In a plasma chamber, a wafer electrode at about 1 kV of 13.56 MHz bias stands on an earthed dish and must be insulated from it underneath and all round, while vacuum outside is sealed from air inside; 30 a year. From the platen's axis and the dish's flat face, the electrode is 190 mm across and 34 mm high, the dish's surrounding rim is 222 mm inside and 54 mm high, the air-filled stem below has a 116 mm bore, and a ceramic edge ring of 220 mm lies on the electrode's top, its underside level with the top of the rim. Six M5 screws on a 158 mm circle, in 8 mm insulating sleeves, draw the electrode down against 2.5 kN of air pressure; the dish brings its own O-ring of 177 mm mean diameter, and fluorine and oxygen plasma reach the outer parts.

Alumina stands the plasma, insulates and carries the clamping load in compression. The part is a cup, 220 mm outside and 54 mm high, with a 116 mm bore to match the stem.

The rim's 54 mm less the electrode's 34 mm leaves a 20 mm floor. Over the electrode's ring area of 178 cm² that makes 8.85 × 10⁻¹² × 9.8 × 0.0178 / 0.020 = 77 pF to earth; half the thickness would double the bias current lost there.

The wall is 14 mm thick and leaves 1 mm to the electrode inside and 1 mm to the rim outside, gaps too narrow for a plasma to burn in.

Six 9.5 mm holes pass the sleeves. The seal groove, 4.8 × 2.7 mm for 3.53 mm cord, lies outside them, so the screws stay in air. The underside is flat and seals on the dish's ring.

For 30 a year I have it diamond-ground from a fired block, which needs no mould.

CAD program (CadQuery, mm):

```python
"""Platen insulator."""

import cadquery as cq

CORD = 3.53
GROOVE = {CORD: (4.8, 2.7)}  # width and depth for 24% squeeze
CHUCK_TOP = 1194
CHUCK_T = 6
ELECTRODE_D = 190
ELECTRODE_T = 20
ELECTRODE_BASE_T = 14
INSULATOR_D = 220
INSULATOR_T = 20
CHUCK_Z = CHUCK_TOP - CHUCK_T
ELECTRODE_Z = CHUCK_Z - ELECTRODE_T
ELECTRODE_BASE_Z = ELECTRODE_Z - ELECTRODE_BASE_T
INSULATOR_Z = ELECTRODE_BASE_Z - INSULATOR_T
PLATEN_SEAL = 177
PLATEN_CIRCLE = 158
BUSH_NECK = (8, 5.3, 14)
STEM_BORE = 116


def groove(z, d, cord=CORD):
    """The ring, d across at its middle, lies against the groove's inner wall."""
    (wide, deep), r = GROOVE[cord], (d - cord) / 2
    return cq.Workplane("XY", origin=(0, 0, z)).circle(r + wide).circle(r).extrude(-deep)


h = CHUCK_Z - INSULATOR_Z

# Cup with a rounded corner at the foot of its wall
body = (
    cq.Workplane("XY")
    .circle(INSULATOR_D / 2)
    .extrude(h)
    .faces(">Z")
    .workplane()
    .circle(ELECTRODE_D / 2 + 1)
    .cutBlind(INSULATOR_T - h)
    .edges("%CIRCLE")
    .edges(">>Z[1]")
    .fillet(0.8)
)

# Stem bore and bush holes through the floor
body = (
    body.faces("<Z")
    .workplane(origin=(0, 0, 0))
    .hole(STEM_BORE)
    .polarArray(PLATEN_CIRCLE / 2, 0, 360, 6)
    .hole(BUSH_NECK[0] + 1.5)
)

result = body.cut(groove(INSULATOR_T, PLATEN_SEAL))
```
